Please design the piece that joins a lifting loop to the post of a pipe stand.

The post is round, 48.3 mm outside; take its axis as datum. The loop lies level on the outward side and is bent from 10 mm rod. Its near side has its centreline 38 mm from the axis and is straight for 104 mm. The rod's two ends meet in the middle of that side with a 1 mm gap, and your part has to make the loop whole there. The far side, where the hand pulls, is 100 mm out.

A cap on the post overhangs to 34 mm from the axis, 9 mm above the loop's mid-plane.

Allow for half of the heavier stand, specified at 109 kg, on one loop: 535 N upward. The stands are used in a dusty welding shop. Quantity is 1,200 a year.

A straight strip would touch the round post along a single line. This tab is cupped to the post's radius and wraps nearly half of it, which gives about 68 mm of seam along the arc.

The outer edge is straight and 96 mm long, inside the rod's 104 mm straight. Welded along it, the rod's two ends are bridged by the plate, so the loop needs no joint of its own. From there the sides taper to 56 mm at the root.

The pull bends the plate across the front of the post, where it is 84 mm wide: 535 N × 76 mm / 503 mm³ = 81 MPa in 6 mm plate. Mild steel S235 carries that; 4 mm plate would see about 180 MPa. At 6 mm it also lies 6 mm below the cap.

It is a flat laser-cut piece with no further machining.

The part in OpenSCAD (millimetres):

```openscad
// Loop tab.

$fn = 192;

PLATE = 6;
POST_D = 48.3;
LOOP_ROD = 10;
LOOP_IN = 38;
LOOP_TAB_IN = 4;
LOOP_TAB_ROOT = 56;
LOOP_TAB_W = 96;

edge = LOOP_IN - LOOP_ROD / 2;

module tab() {
    linear_extrude(height = PLATE, center = true)
        difference() {
            polygon([
                [LOOP_TAB_IN, -LOOP_TAB_ROOT / 2],
                [edge, -LOOP_TAB_W / 2],
                [edge, LOOP_TAB_W / 2],
                [LOOP_TAB_IN, LOOP_TAB_ROOT / 2]
            ]);
            circle(d = POST_D);
        }
}

tab();
```
